- Houses a temperature controller's main board behind an oven's control panel, in a bay with mains wiring.
- Datum: middle of the panel's opening, on its front face; x right, y up, z forward, in mm.
- Panel: 1.7 thick: steel of 1.2 with an opening 92 x 45, and in front an overlay of 0.5, whose face is the datum's and whose opening is 93.1 x 46.1. The case goes in from the front. A steel strap behind, 14 wide and flat on the case's rear, pulls it home by two 2.9 x 9.5 tapping screws at x ±30, y -12.
- Bezel: snaps on from the front, and must come off by a firm pull. Its mouth is 95.5 long, 48.1 tall left of x -3 and 50.1 right of x 2. Windows at x ±25, top and bottom, are 8 wide, from z 1.5 to 3.5.
- Main board: 84 x 85 x 1.6, slid in from the front with the bezel; top face at y -1.3, rear edge at z -82.5. Its plugs enter from behind, above the board, over a width of 60.
- Some heat to shed. 400 a year.

The mains wiring beside it asks for a flame-retardant plastic, and the board for guides and catches: injection moulded PC-ABS V0, 2 mm thick.

The body is 91.5 x 44.5 mm, an easy fit in the opening, and 85 mm deep. A rim 3.5 mm high stops it on the panel. Walls have 1° of draft, so the inside narrows to about 84.5 mm at the rear, still enough for the board. The board rests on two long ledges and slips under two short nibs at the back, which hold it without screws.

The four barbs have their tips at z 2.2, and the mould parts exactly there, so it needs no slides. Their backs slope by 35°, which lets a firm pull free the bezel.

The rear wall has a 66 x 17.2 mm window for plugs and air, two slots for air above it, and two posts inside that give the strap's screws 9 mm of depth. The strap covers y -19 to -5, so a second pair of slots at y -16 would be shut, and the space under the board would have hardly any vent. The window therefore runs on below the board, down to the strap's upper edge. This leaves a gap 2.1 mm high under the board, about 140 mm² over the window's width, where two open slots would give 78 mm².

The part in FreeCAD (millimetres):

```python
"""Controller case."""

import math
import FreeCAD as App
import Part
from FreeCAD import Vector

SIDES = (-1, 1)
DIN_CUT = (92, 45)
BEZEL_STEP = (-3, 2)
CASE_L, CASE_WALL, CASE_RIM = 85, 2, (95, 47.6, 49.6)
CASE_RIM_T, DRAFT, RIB_DRAFT = 3.5, 1, 0.6
CASE, CASE_R = [size - 0.5 for size in DIN_CUT], 5
CASE_ROOM = [size - 2 * CASE_WALL for size in CASE]
SNAP_XS, SNAP_W, SNAP_Z, SNAP_OUT = (-25, 25), 6, 2.2, 0.7
SNAP_ANGLE = 35
PLUG_WINDOW, ROOT_R, COVE_R = (66, 17.2), 0.6, 0.8
GUIDE, LEDGE_L, NIB_L = (4, 1.9), 45, 6  # the main board slides in on two ledges and under two nibs
BOARD_T = 1.6
HEADER_PITCH = 2.54
MAIN_BOARD_TOP = -HEADER_PITCH / 2
STRAP_Y = -12
STRAP_SCREWS = 60


def rectangle(length, width, x=0, y=0):
    """The corners of a rectangle about (x, y), counter-clockwise."""
    a, b = length / 2, width / 2
    return [(x - a, y - b), (x + a, y - b), (x + a, y + b), (x - a, y + b)]


def section(corners, z, r=0, inset=0):
    """A counter-clockwise outline at height z, rounded by r and then inset all round."""
    points = [Vector(x, y, z) for x, y in corners]
    bends = []
    for i, point in enumerate(points):
        before = (point - points[i - 1]).normalize()
        after = (points[(i + 1) % len(points)] - point).normalize()
        n1, n2 = Vector(-before.y, before.x, 0), Vector(-after.y, after.x, 0)
        turn = 1 if before.cross(after).z > 0 else -1
        radius = r - turn * inset if r else 0
        centre = point + (n1 + n2) * ((inset + turn * radius) / (1 + n1.dot(n2)))
        bends.append([centre - n * (turn * radius) for n in (n1, (n1 + n2).normalize(), n2)])
    edges = []
    for i, bend in enumerate(bends):
        edges.append(Part.LineSegment(bends[i - 1][2], bend[0]).toShape())
        if r:
            edges.append(Part.Arc(*bend).toShape())
    return Part.Wire(edges)


def drafted(corners, z, height, draft, r=0):
    """A prism from height z, up or down, that narrows by the draft."""
    inset = abs(height) * math.tan(math.radians(draft))
    return Part.makeLoft([section(corners, z, r), section(corners, z + height, r, inset)], True, True)


def pins(points, z, d, height, draft):
    """Round pins of one size."""
    tip = d / 2 - height * math.tan(math.radians(draft))
    return Part.makeCompound([Part.makeCone(d / 2, tip, height, Vector(x, y, z)) for x, y in points])


def edges_at(shape, z):
    """The edges that lie at height z."""
    return [e for e in shape.Edges if all(abs(v.Z - z) < 1e-4 for v in e.Vertexes)]


def add_ribs(case, ribs):
    """Join ribs to the case, with a fillet wherever they meet it."""
    joined = case.fuse(ribs)
    old = Part.makeCompound(case.Edges + ribs.Edges)
    seams = []
    for edge in joined.Edges:
        middle = edge.valueAt((edge.FirstParameter + edge.LastParameter) / 2)
        if old.distToShape(Part.Vertex(middle))[0] > 1e-4:
            seams.append(edge)
    return joined.makeFillet(ROOT_R, seams)


def bezel_outline(size):
    """The bezel's section, which steps up from the display to the keys."""
    end, low, high = (length / 2 for length in size)
    half = [(end, high), (BEZEL_STEP[1], high), (BEZEL_STEP[0], low), (-end, low)]
    return half + [(x, -y) for x, y in reversed(half)]


def case_room():
    room = drafted(rectangle(*CASE_ROOM), CASE_RIM_T, CASE_WALL - CASE_L - CASE_RIM_T, DRAFT, CASE_R - CASE_WALL)
    return room.makeFillet(COVE_R, edges_at(room, CASE_WALL - CASE_L))


def case_pilots():  # for the strap's screws
    return pins(STRAP_SCREW_XY, -CASE_L, 2.4, 9, RIB_DRAFT)


def slot(length, width, x, y, z):
    """A round-ended slot's outline about (x, y)."""
    r = width / 2
    a = length / 2 - r
    wire = Part.Wire([
        Part.LineSegment(Vector(-a, -r, 0), Vector(a, -r, 0)).toShape(),
        Part.Arc(Vector(a, -r, 0), Vector(a + r, 0, 0), Vector(a, r, 0)).toShape(),
        Part.LineSegment(Vector(a, r, 0), Vector(-a, r, 0)).toShape(),
        Part.Arc(Vector(-a, r, 0), Vector(-a - r, 0, 0), Vector(-a, -r, 0)).toShape(),
    ])
    return wire.translated(Vector(x, y, z))


STRAP_SCREW_XY = [(s * STRAP_SCREWS / 2, STRAP_Y) for s in SIDES]

rear, floor, rim = -CASE_L, CASE_WALL - CASE_L - ROOT_R, bezel_outline(CASE_RIM)
solids = [drafted(rim, SNAP_Z, amount, DRAFT, 3) for amount in (CASE_RIM_T - SNAP_Z, -SNAP_Z)]
for x, high in zip(SNAP_XS, CASE_RIM[1:]):  # barbs that the bezel snaps over
    tip, root = high / 2 + SNAP_OUT, high / 2 - 0.1
    heel = SNAP_Z - (tip - root) / math.tan(math.radians(SNAP_ANGLE))
    barbs = [(-tip, SNAP_Z), (-root, heel), (root, heel), (tip, SNAP_Z), (root, CASE_RIM_T), (-root, CASE_RIM_T)]
    outline = Part.makePolygon([Vector(x - SNAP_W / 2, y, z) for y, z in barbs + barbs[:1]])
    solids.append(Part.Face(outline).extrude(Vector(SNAP_W, 0, 0)))
solids.append(drafted(rectangle(*CASE), 0, -CASE_L, DRAFT, CASE_R))
case = solids[0].multiFuse(solids[1:]).removeSplitter()

under_rim = [
    e for e in edges_at(case, 0)
    if abs(e.CenterOfMass.x) < CASE[0] / 2 + 0.01 and abs(e.CenterOfMass.y) < CASE[1] / 2 + 0.01
]
case = case.makeFillet(ROOT_R, under_rim)
case = case.makeFillet(2, edges_at(case, rear))
case = case.cut(case_room())

for s, length in zip(SIDES, (LEDGE_L, NIB_L)):
    y = MAIN_BOARD_TOP - BOARD_T / 2 + s * (BOARD_T + GUIDE[1] + 0.2) / 2
    guides = [
        drafted(rectangle(*GUIDE, side * (CASE_ROOM[0] - GUIDE[0]) / 2, y), floor, length, RIB_DRAFT)
        for side in SIDES
    ]
    case = add_ribs(case, Part.makeCompound(guides))
case = add_ribs(case, pins(STRAP_SCREW_XY, floor, 5.8, 8 + ROOT_R, DRAFT))
case = case.cut(case_pilots())

# for the plugs, and for air; the window runs down to the strap's upper edge, and so vents the space under the board
openings = [section(rectangle(*PLUG_WINDOW, 0, MAIN_BOARD_TOP + 4.9), rear, 1)]
openings += [slot(20, 2, sx * 26 / 2, 32 / 2, rear) for sx in SIDES]
for opening in openings:
    case = case.cut(Part.Face(opening).extrude(Vector(0, 0, CASE_WALL)))

result = case
Part.show(result)
```
